Needed: 120,000 a year, twelve per motor, of the piece that insulates one stator tooth and carries its coil.

Take the motor's axis and the front of the steel stack as datum.
- Tooth: 3.6 mm wide, stack 33.6 mm long, give or take half a 0.35 mm sheet. The piece slides on from outside, toward the axis.
- Along the tooth there is room from 14.5 to 24.8 mm from the axis. Neighbouring coils begin at planes 15° to either side.
- Coil: 12 turns of 1.1 mm enamelled wire at 1.2 mm pitch, seven in the first layer, wound before fitting.
- A circuit board rests 7.3 mm behind the stack. Both wire ends rise to it 24.9 mm from the axis, 3.33 mm to either side of the tooth's middle.

The copper reaches about 120 °C, and the insulation system is rated for 155 °C. The wound stator is varnished and baked.

The coil is wound before it meets the tooth, so this has to be a real bobbin, stiff enough for 1.1 mm wire. I mould it in PPS-GF40, which bears 155 °C and the varnish oven and flows into thin walls.

Walls beside the tooth are 0.8 to 0.9 mm. Two cheeks of 0.91 mm leave 8.4 mm between them, exactly seven turns at 1.2. The barrel's ends are half round, so the wire bends smoothly instead of over a corner.

The tooth hole is at least 0.1 mm wider and 0.4 mm longer than the tooth, because the stack varies by half a sheet. It widens by 0.5° a side toward the inner cheek. That frees the mould's core and gives a lead-in, since this end goes on first.

On the outer cheek a post 5.3 mm wide rises 7.3 mm behind the stack. The board rests on it, and a wire end runs up each side.

The part in CadQuery (millimetres):

```python
"""Tooth insulator. A bobbin; z = 0 is the stack's front. The outer cheek's rear post holds both wire ends and carries the board."""

from math import radians, tan
import cadquery as cq

SHEETS = 96
SHEET_T = 0.35
STACK_L = SHEETS * SHEET_T
TOOTH_W = 3.6
SHOE = 14.5
SLOT_FLOOR = 24.8
BOBBIN_WALL, BOBBIN_PLAY, BOBBIN_DRAFT, CHEEK_T = 0.93, 0.04, 0.5, 0.91
BOBBIN_SIDE_PLAY, BOBBIN_END_PLAY = 0.1, 0.4  # on its tooth; stacks are gauged to within half a sheet
INNER_CHEEK, OUTER_CHEEK, CHEEK_RIM = (3.6, 4), (6.1, 6), 0.8  # half the width, and the height over the stack
WIRE_PITCH = 1.2
BOARD_LIFT = 7.3


def rise(height, angle):
    return height * tan(radians(angle))


BOBBIN_IN, BOBBIN_OUT, BARREL_R = SHOE + BOBBIN_PLAY, SLOT_FLOOR - BOBBIN_PLAY, TOOTH_W / 2 + BOBBIN_WALL
FIRST_LAYER = BARREL_R + WIRE_PITCH / 2
LEAD_POST = FIRST_LAYER - WIRE_PITCH / 2 - 0.1


def tooth_hole():
    """The bobbin's way for its tooth, widest at the inner cheek, which goes on first."""
    length = BOBBIN_OUT - BOBBIN_IN
    wider = 2 * rise(length, BOBBIN_DRAFT)
    return (
        cq.Workplane("YZ")
        .workplane(offset=BOBBIN_IN)
        .center(0, STACK_L / 2)
        .rect(TOOTH_W + BOBBIN_SIDE_PLAY + wider, STACK_L + BOBBIN_END_PLAY + wider)
        .extrude(length, taper=BOBBIN_DRAFT)
    )


inner, outer, hole = BOBBIN_IN + CHEEK_T / 2, BOBBIN_OUT - CHEEK_T / 2, tooth_hole()
cheeks = [(inner, INNER_CHEEK[0], -INNER_CHEEK[1], STACK_L + INNER_CHEEK[1]),
          (outer, OUTER_CHEEK[0], -OUTER_CHEEK[1], STACK_L + CHEEK_RIM),
          (outer, LEAD_POST, STACK_L, STACK_L + BOARD_LIFT)]
bobbin = (
    cq.Workplane("YZ")
    .workplane(offset=inner)
    .center(0, STACK_L / 2)
    .slot2D(STACK_L + 2 * BARREL_R, 2 * BARREL_R, 90)
    .extrude(outer - inner)
)
for middle, half, low, high in cheeks:
    cheek = (
        cq.Workplane("XZ")
        .center(middle, (low + high) / 2)
        .rect(CHEEK_T, high - low)
        .extrude(half, both=True, taper=BOBBIN_DRAFT)
    )
    bobbin = bobbin.union(cheek)

result = bobbin.cut(hole)
```
